Design the long leg of a right-angled duct that takes filtered air from a filter case to a vacuum turbine.

- Datum: the corner where the two legs' centre lines meet.
- The filter case has a flat wall 685 mm from the corner, square to this leg, with a 153 mm hole. The pipe is welded to that wall, airtight.
- The other leg leaves at 90 degrees. It is round tube, 159 mm outside with a 3 mm wall, cut at 45 degrees and welded on.
- Suction is 20 kPa at most, and flow 0.9 m³/s at most.
- Losses in the duct should be small beside the 20 kPa.
- 120 a year.

The other leg sets the section: only the same 159 x 3 mm tube meets it edge to edge on a 45 degree cut. Its 153 mm bore also matches the hole in the case, so no step catches the air.

At 0.9 m³/s the air moves at 0.9 / 0.0184 = 49 m/s, with a dynamic pressure of about 1.4 kPa. A sharp mitre loses roughly that much, or 7 % of the suction. A smooth bend would lose less, but it is a further bought piece with one more weld.

The tube is S235, so it welds to both neighbours. Two saw cuts make it: one square, butting on the case, and one at 45 degrees. Along the centre line it measures 685 mm. It has no flanges and no holes.

The model, in CadQuery:

```python
"""Suction pipe."""

import cadquery as cq

TURBINE_Y = 150
FILTER_Y = -680
FILTER_CASE = 290
SUCTION_D = 159

at = (0, 100, 0)
length = 100 + TURBINE_Y - FILTER_Y - FILTER_CASE / 2

tube = (
    cq.Workplane("XZ", origin=at)
    .circle(SUCTION_D / 2)
    .circle((SUCTION_D - 6) / 2)
    .extrude(length)
)

# The top end is mitred at 45 degrees through the origin
mitre = (
    cq.Workplane("XY")
    .polyline([(-SUCTION_D, SUCTION_D), (SUCTION_D, -SUCTION_D), (SUCTION_D, SUCTION_D)])
    .close()
    .extrude(SUCTION_D, both=True)
)

result = tube.cut(mitre)
```
